A drive wheel's axle takes torque from a reducer and carries the wheel, so that the reducer bears none of the wheel's load. From inboard, 26 mm of a 14 mm shaft with a 5 × 5 × 20 mm key enter it; it runs in two sealed ball bearings, 25 mm bore and 12 mm wide, with a 10 mm spacer between them, and the outer bearing must be held on its outboard side inside a 42 mm opening that ends 3 mm further out. The wheel's 10 mm web has a 28 mm centring bore and five M6 screws on a 44 mm circle, its inner face lies 15 mm outboard of the outer bearing and its centre plane 31 mm; loads are 750 N radially, 375 N sideways at a 75 mm radius and 36 N m of peak torque, and 300 are needed a year.

A keyed bore, bearing seats and a flange on one axis make this a turned part, in steel C45 for the key's pressure and the thin wall.

The 25 mm seat is 38 mm long. Its last 34 mm hold bearing, spacer and bearing between a 31 mm collar and a circlip groove. The collar passes the 42 mm opening, and beyond it a 58 mm flange, 8 mm thick, takes the five M6 threads. A 28 mm spigot centres the wheel.

The 14 mm bore and its keyway are 28 mm long. Behind them the bore opens to 20 mm, so the keyway, 9.3 mm from the axis, runs out into free space.

The weakest section is that 25/20 mm tube under the outer bearing. There the moment is 750 × 37 + 375 × 75 = 56 N m, which gives 62 MPa over 906 mm³, with 20 MPa of shear from the peak torque. C45 carries both with a wide margin.

The part in CadQuery (millimetres):

```python
"""Wheel axle. Its inboard end lies on z = 0, the outer bearing's outboard face on z = 38, and the wheel is toward +z."""

import cadquery as cq

WHEEL_SCREWS, WHEEL_PCD, WHEEL_PILOT = 5, 44, 28
MAIN_BEARING = (25, 47, 12, 32)  # 6005: bore, outside, width, inner ring's shoulder
AXLE_SEAT = 38
AXLE_COLLAR = 45
AXLE_FLANGE = 53
AXLE_L = 60
AXLE_COLLAR_D, AXLE_FLANGE_D, AXLE_RELIEF_D, AXLE_GRIP = 31, 58, 20, 28
CIRCLIP_D, CIRCLIP_SLOT, CIRCLIP_AT = 23.9, 1.3, 4  # DIN 471 25 x 1.2
SHAFT_D = 14
KEY_W = 5
KEYWAY_TO = 9.3

axle = (
    cq.Workplane("XY")
    .circle(MAIN_BEARING[0] / 2)
    .extrude(AXLE_SEAT)
    .faces(">Z")
    .workplane()
    .circle(AXLE_COLLAR_D / 2)
    .extrude(AXLE_COLLAR - AXLE_SEAT)
    .faces(">Z")
    .workplane()
    .circle(AXLE_FLANGE_D / 2)
    .extrude(AXLE_FLANGE - AXLE_COLLAR)
    .faces(">Z")
    .workplane()
    .circle((WHEEL_PILOT - 0.03) / 2)
    .extrude(AXLE_L - AXLE_FLANGE)
    .faces(">Z")
    .workplane()
    .cboreHole(SHAFT_D, AXLE_RELIEF_D, AXLE_L - AXLE_GRIP)
    .faces("<Z or >Z")
    .edges()
    .chamfer(0.5)
)

circlip_groove = (
    cq.Workplane("XY", origin=(0, 0, CIRCLIP_AT))
    .circle(MAIN_BEARING[0])
    .circle(CIRCLIP_D / 2)
    .extrude(-CIRCLIP_SLOT)
)
keyway = cq.Workplane("XY").box(KEYWAY_TO, KEY_W, AXLE_GRIP, centered=(False, True, False))
wheel_screws = (
    cq.Workplane("XY")
    .polarArray(WHEEL_PCD / 2, 0, 360, WHEEL_SCREWS)
    .circle(3)
    .extrude(AXLE_L)
)

result = axle.cut(circlip_groove).cut(keyway).cut(wheel_screws)
```
